This is the arm that carries one motor of a four-motor racing drone. Origin at the motor's centre, x pointing outward along the arm.

The motor sits on top: four M3 holes on a 19 mm circle, at 45 degrees to x, and its shaft end needs a free space at the centre. The bell is 34 mm across. M3 x 8 screws from below must enter the foot by 3 mm; the foot is 3.5 mm thick, with coils behind it.

At the other end two plates squeeze the root from x = -112 inward. M3 screws pass at (-117.1, -2.6) and (-121.9, 7.5). A third, at (-129.9, -12.9), also holds the electronics and stays in place when a pilot changes the arm. The body's centre is at (-151.1, -16.9), its axes turned 34.5 degrees clockwise from yours; keep to your own quarter.

Thrust is 25 N upward, and crashes are routine. One shape must serve all four corners. We need 12,000 a year.

The motor screws fix the thickness: 8 mm less 3 mm in the foot leaves 5 mm. At 15 mm wide, the root sees 25 x 112 / (15 x 5² / 6) = 45 MPa. In 7075-T6 that leaves a wide margin for crashes, and the arm bends only about 1 mm.

It is a flat profile routed from sheet, then tumbled and anodised. Having no top or bottom, it can be turned over for the opposite hand. The outline's corners have 3.5 mm radii, the inward ones too, so a 6.35 mm cutter can follow it.

The root spreads to take both screws. At the third screw it has an open fork, 3.2 mm wide with rounded lips, so the arm slides outward past the eased screw. The motor pad is lobed around the four holes, with a 7 mm hole for the shaft end. Its tip runs 26.5 mm out, 9.5 mm beyond the bell, and takes a knock before the bell does. A small window lightens the tip.

The model, in CadQuery:

```python
"""Arm."""

import cadquery as cq

ARM_T = 5
M3_CLEAR = 3.2


def pair(x, y):
    return [(x, y), (-x, y)]


def four(x, y):
    return pair(x, y) + pair(x, -y)


MOTOR_X, MOTOR_Y = 115, 99.5
STACK = 30.5  # the 30.5 x 30.5 flight stack pattern
MID_POSTS = four(10.3, 36.7)
ARM_BOLTS = four(20, 31)
STACK_BOLTS = four(STACK / 2, STACK / 2)
ARM_ANGLE, ARM_W = 34.5, 15
ARM_PAD = [(-13, ARM_W / 2), (-7, 13.5), (0, 9.5), (7, 13.5), (13, 9.5), (26.5, 3)]
ARM_WINDOW = [(12, -3.6), (24, 0), (12, 3.6)]
ARM_ROOT = [(23, 22), (19.5, 11), (14.5, 7.5), (1.5, 22), (5.5, 41)]  # on the frame's axes
FORK_L, FORK_R = 8, 1  # with its two screws out, an arm slides off the eased stack screw
ARM_NECK = (-111, -107)  # where its front and rear edges meet the root
ARM_R = 3.5
MOTOR_PCD = 19
ARM_PLACE = cq.Location((MOTOR_X, MOTOR_Y, 0), (0, 0, 1), ARM_ANGLE)


def on_arm(point):
    x, y = point
    return (ARM_PLACE.inverse * cq.Location((x, y, 0))).toTuple()[0][:2]


edge = [(ARM_NECK[1], -ARM_W / 2), *[(x, -y) for x, y in ARM_PAD], *ARM_PAD[::-1], (ARM_NECK[0], ARM_W / 2)]
arm = (
    cq.Workplane("XY")
    .polyline(edge + [on_arm(p) for p in reversed(ARM_ROOT)])
    .close()
    .extrude(ARM_T)
    .edges("|Z")
    .fillet(ARM_R)
)

fork_x, fork_y = on_arm(STACK_BOLTS[0])
arm = (
    arm.pushPoints([(fork_x - FORK_L / 2, fork_y)])
    .slot2D(FORK_L + M3_CLEAR, M3_CLEAR)
    .cutBlind(ARM_T)
    .edges("|Z")
    .filter(lambda e: e.Center().x < fork_x - 1 and abs(e.Center().y - fork_y) < M3_CLEAR / 2 + 0.01)
    .fillet(FORK_R)
)

arm = (
    arm.pushPoints([on_arm(p[0]) for p in (MID_POSTS, ARM_BOLTS)])
    .circle(M3_CLEAR / 2)
    .cutBlind(ARM_T)
    .polarArray(MOTOR_PCD / 2, 45, 360, 4)
    .circle(M3_CLEAR / 2)
    .cutBlind(ARM_T)
    .pushPoints([(0, 0)])
    .circle(3.5)  # clears the shaft's end
    .cutBlind(ARM_T)
)

window = cq.Workplane("XY").polyline(ARM_WINDOW).close().extrude(ARM_T).edges("|Z").fillet(1.3)

result = arm.cut(window)
```
